Two motor-driven carriers bring a pair of curtains together. Each has an arm for the cloth's leading hooks, and both arms point the same way along the track. Lengths count from the carrier's middle, offsets from its flat side face.

- Fastening: two M3 screws at ±9 mm, on a face that reaches from -15 to +15 mm.
- When shut, the carriers' middles are 70 mm apart. This arm must then pass outside the other carrier, whose screw heads stand 4.7 mm out, and leave room for cloth.
- The other curtain's first hook is then at +44 mm. The curtains must overlap by at least 30 mm.
- Hooks need 5 mm holes and carry 20 N downward.
- Midway between the screws the carrier has a 5 mm hook hole of its own, which the arm must leave free.
- A 30 N sideways pull at the end hook must leave no bend.
- Seen in the room.
- 100,000 a year.

A strip 12 x 1.5 mm, cranked 20 mm outward at 45 degrees, passes the other carrier with 15 mm to spare over its screw heads. The tightest place is at the tip: the other arm cranks outward there, and leaves 6.5 mm for cloth. The end hook hole is at 88 mm, which gives an overlap of 88 - 44 = 44 mm. Further hook holes lie at 50 and -26 mm.

Standing on edge, the strip carries the cloth easily: 20 N x 79 mm over 35 mm³ is 45 MPa, and in the crank's slope a twist of 20 N x 37 mm over 8.3 mm³ makes a shear of 90 MPa.

The sideways pull decides the material. At the screw hole 30 x 79 / 3.2 = 740 MPa, far beyond soft steel. C45 hardened to 40 HRC yields near 1,100 MPa, so the arm springs back.

A progressive die pierces, trims and cranks it while soft, with 2.5 mm inside bend radii. It is then hardened, tumbled and nickel plated, and baked so that the plating does not embrittle it. The ends are rounded to 5.5 mm for the cloth's sake. A 6.5 mm hole between the screws leaves the carrier's own hook hole free.

CAD program (CadQuery, mm):

```python
"""Arm. Its inner face lies on x = 0, its holes on z = 0."""

import math
import cadquery as cq

M3_CLEAR = 3.4
ARM_T = 1.5
ARM_H = 12
ARM_BEND = 2.5
ARM_CRANK = 20
ARM_ANGLE = 45
ARM_TAIL, ARM_KNEE, ARM_TIP, ARM_R = -33, 16, 95, 5.5
ARM_SCREWS, ARM_HOOKS, HOOK_HOLE, MIDDLE_HOLE = (-9, 9), (-26, 50, 88), 5, 6.5
SIDE = "YZ"  # sketches along the rail; its z is x

run = ARM_CRANK / math.tan(math.radians(ARM_ANGLE))
miter = ARM_T / 2 * math.tan(math.radians(ARM_ANGLE / 2))

# corners of the bends, on the two faces of the strip
knee_outer = (0, ARM_KNEE + miter)
knee_inner = (-ARM_T, ARM_KNEE - miter)
crank_inner = (-ARM_CRANK, ARM_KNEE + run + miter)
crank_outer = (-ARM_CRANK - ARM_T, ARM_KNEE + run - miter)


def bend_edges(a, b):
    """The two upright edges through the points a and b."""
    return cq.selectors.NearestToPointSelector((*a, 0)) + cq.selectors.NearestToPointSelector((*b, 0))


arm = (
    cq.Workplane("XY")
    .polyline([
        (0, ARM_TAIL), knee_outer, crank_inner, (-ARM_CRANK, ARM_TIP),
        (-ARM_CRANK - ARM_T, ARM_TIP), crank_outer, knee_inner, (-ARM_T, ARM_TAIL),
    ])
    .close()
    .extrude(ARM_H / 2, both=True)
    .edges(bend_edges(knee_inner, crank_inner))
    .fillet(ARM_BEND)
    .edges(bend_edges(knee_outer, crank_outer))
    .fillet(ARM_BEND + ARM_T)
    .edges("|X")
    .fillet(ARM_R)
)

for places, d in ((ARM_SCREWS, M3_CLEAR), (ARM_HOOKS, HOOK_HOLE), ([0], MIDDLE_HOLE)):
    arm = arm.cut(
        cq.Workplane(SIDE)
        .pushPoints([(y, 0) for y in places])
        .circle(d / 2)
        .extrude(-2 * ARM_CRANK)
    )

result = arm
```
